- Carries a stereo camera on top of an electronics box, at the head of a mast that swings with a robot.
- Datum: the middle of the box's flat top, x forward.
- The box reaches 70 mm forward. Its top has four M4 threads at 24 mm to each side in x and y.
- Camera: 250 g, 52 mm long, 104 mm wide, 46 mm high, with lenses standing 20 mm out in front. Its flat underside has two M4 threads, 48 mm apart across and 22 mm behind the front face.
- It must look 30° downward with nothing of the box in view.
- It must not tremble when the mast stops, and must survive a 50 N knock.
- Both sets of screws must be reached with an ordinary L-shaped hex key.
- 40 a year.

The 30° tilt and the forward offset make an odd shape, and 40 a year don't pay for a mould. Printed PA12 costs the same whether it is straight or leaning.

The camera's seat is centred 45 mm forward and 92 mm up. The lens fronts then stand about 96 mm forward, 26 mm ahead of the box, so even a view straight down misses it.

A round foot, 84 mm across and 5 mm thick, takes the four lower screws. The stem starts at 38 x 36 mm between them and leaves their heads free. It is solid, because trembling matters more than strength here: a 50 N knock causes less than 2 MPa in it. The 5 mm camera plate bears more: 50 N down on the lens fronts, 63 mm ahead of the stem, bend it with 3.2 N m. That is about 12 MPa over its full width, or 25 MPa if only the stem's 30 mm carry it; printed PA12 breaks at about 45 MPa, so it holds.

The stem meets the 70 x 64 mm camera plate near its rear edge. That leaves the two camera screws open from below, about 17 mm clear of the stem.

CAD program (build123d, mm):

```python
"""Camera neck."""

import functools
import math
from dataclasses import dataclass
from build123d import *

METRIC = {3: (0.5, 3.4, 5.5, 2.5, 6.5), 4: (0.7, 4.5, 7, 3, 8), 5: (0.8, 5.5, 8.5, 4, 9.5), 6: (1, 6.6, 10, 5, 11),
          8: (1.25, 9, 13, 6, 14), 10: (1.5, 11, 16, 8, 18), 12: (1.75, 13.5, 18, 10, 20), 20: (1.5, 22, 30, 17, 33)}
LOW = (Align.CENTER, Align.CENTER, Align.MIN)
CUT = Mode.SUBTRACT


@dataclass(frozen=True)
class Bore:
    """A hole from the face at `at`, into its -z. thread: tapped depth; sink: a counterbore's diameter and depth."""
    at: Location
    d: float
    depth: float
    thread: float = 0
    through: bool = True
    sink: tuple = ()
    reamed: bool = False
    cone: float = 0             # a countersink's diameter
    fine: float = 0             # the pitch, if it isn't the coarse one

    pitch = property(lambda h: h.fine or METRIC[h.d][0])


def clear(places, m, depth, sink=0):
    return [Bore(at, METRIC[m][1], depth, sink=(METRIC[m][4], sink) if sink else ()) for at in places]


def grid(xs, ys, z=0, down=False):
    return [Pos(x, y, z) * Rot(180 * down, 0, 0) for x in xs for y in ys]


def moved(at, places):
    return [at * p for p in places]


def both(v):
    return (-v, v)


def chamfered(profile):
    """The corners (r, z) of a turned outline; a third number is that corner's chamfer."""
    out = []
    for k, (r, z, *c) in enumerate(profile):
        for other in (profile[k - 1], profile[(k + 1) % len(profile)]) if c else ():
            share = c[0] / math.dist((r, z), other[:2])
            out.append((r + (other[0] - r) * share, z + (other[1] - z) * share))
        out += [] if c else [(r, z)]
    return out


def turned(profile):
    with BuildPart() as body:
        with BuildSketch(Plane.YZ):
            with BuildLine():
                Polyline(chamfered(profile), close=True)
            make_face()
        revolve(axis=Axis.Z)
    return body.part


@functools.cache
def drill_shape(d, depth, thread, through, sink, cone):
    r = (d - METRIC[d][0]) / 2 if thread and not through else d / 2
    mouth = [(sink[0] / 2, 0), (sink[0] / 2, -sink[1]), (d / 2, -sink[1])] if sink else [(cone / 2 + 0.2, 0.2), (d / 2, (d - cone) / 2)] if cone else [(d / 2, 0)]
    step = [(d / 2, -thread), (r, -thread)] if r < d / 2 else []
    return turned([(0, mouth[0][1]), *mouth, *step, (r, -depth), (0, -depth - 0.6 * r * (not through))])


def drill(holes):
    add([h.at * drill_shape(h.d, h.depth, h.thread, h.through, h.sink, h.cone) for h in holes], mode=CUT)


NECK_SCREWS = [(x, y) for x in both(24) for y in both(24)]
CAMERA_TILT = 30                # degrees downward
CAMERA = Pos(45, 0, 92) * Rot(0, CAMERA_TILT, 0)

with BuildPart() as neck_piece:
    for at, long, wide in ((Pos(0, 0, 5), 38, 36), (Pos(-4, 0, 45), 40, 34), (CAMERA * Pos(-32, 0, -5), 30, 30)):
        with BuildSketch(Plane(at)):
            RectangleRounded(long, wide, 8)
    loft()
    Cylinder(42, 5, align=LOW)
    with BuildSketch(Plane(CAMERA * Pos(-16, 0, -5))):
        RectangleRounded(70, 64, 8)
    extrude(amount=5)
    drill([*clear([Pos(u, v, 5) for u, v in NECK_SCREWS], 4, 5), *clear(moved(CAMERA, grid([4], both(24))), 4, 5)])

result = neck_piece.part
```
